Three motor leads leave an underwater motor through a port in its aluminium base. This part closes the port round them.
- The port is an oblong with round ends, 13.4 by 5.4 mm. It is 4 mm deep in the middle and 2.8 mm at the ends, and at its bottom is a shoulder 0.7 mm wide.
- The leads are silicone-covered, 3 mm thick, and lie in a row at 4 mm pitch, centred in the port.
- Epoxy is later poured behind it under vacuum and must not leak out.
- It slides along the leads into place by hand.
- It must seal on every lead and on the port, and cushion the leads where they bend away, in sea and fresh water.
- A pull on the leads is taken elsewhere.
- We need 800 a year, without a mould.

With no mould allowed, a flat shape that a laser cuts from sheet is the simplest answer. EPDM stands up to salt water and stays soft.

The seal comes from squeeze alone. I cut the outline 5.7 mm high for the 5.4 mm port, and the holes 2.6 mm for the 3 mm leads. The rubber between a lead and the port's long side is then 1.55 mm free and 1.2 mm fitted, a squeeze of 23%. Between two leads, 1.4 mm becomes 1.0 mm.

It is 3 mm thick when free. Rubber keeps its volume, and the port squeezes its section from 55.2 to 44.9 mm², so it thickens to about 3.7 mm when fitted. It then fills most of the port's depth in the middle, stands about 0.9 mm proud at the ends and gives each lead a soft edge to bend over. The shoulder stops it from being pushed inward, and its flat back dams the epoxy. The outline is the same oblong as the port, 13.7 mm long, so the ends are squeezed like the sides.

The model, in FreeCAD:

```python
"""Grommet. Seals on each lead and on the port by its squeeze, cushions the leads where they leave, and closes the channel against the epoxy."""

import FreeCAD as App
import Part
from FreeCAD import Vector

LEAD_D = 3  # 16 AWG silicone wire
LEAD_PITCH = 4
PORT_H = 5.4
GROMMET_T = 3
GROMMET_H, GROMMET_HOLE = PORT_H + 0.3, LEAD_D - 0.4  # squeezed by 23% between lead and port


def round_the_leads(height):
    """An oblong round the three leads."""
    x, r = LEAD_PITCH, height / 2
    oblong = Part.Wire([
        Part.LineSegment(Vector(-x, -r, 0), Vector(x, -r, 0)).toShape(),
        Part.Arc(Vector(x, -r, 0), Vector(x + r, 0, 0), Vector(x, r, 0)).toShape(),
        Part.LineSegment(Vector(x, r, 0), Vector(-x, r, 0)).toShape(),
        Part.Arc(Vector(-x, r, 0), Vector(-x - r, 0, 0), Vector(-x, -r, 0)).toShape(),
    ])
    return Part.Face(oblong)


LEAD_PADS = [k * LEAD_PITCH for k in (-1, 0, 1)]

grommet = round_the_leads(GROMMET_H).extrude(Vector(0, 0, GROMMET_T))
for y in LEAD_PADS:
    grommet = grommet.cut(Part.makeCylinder(GROMMET_HOLE / 2, GROMMET_T + 2, Vector(y, 0, -1)))

result = grommet
Part.show(result)
```
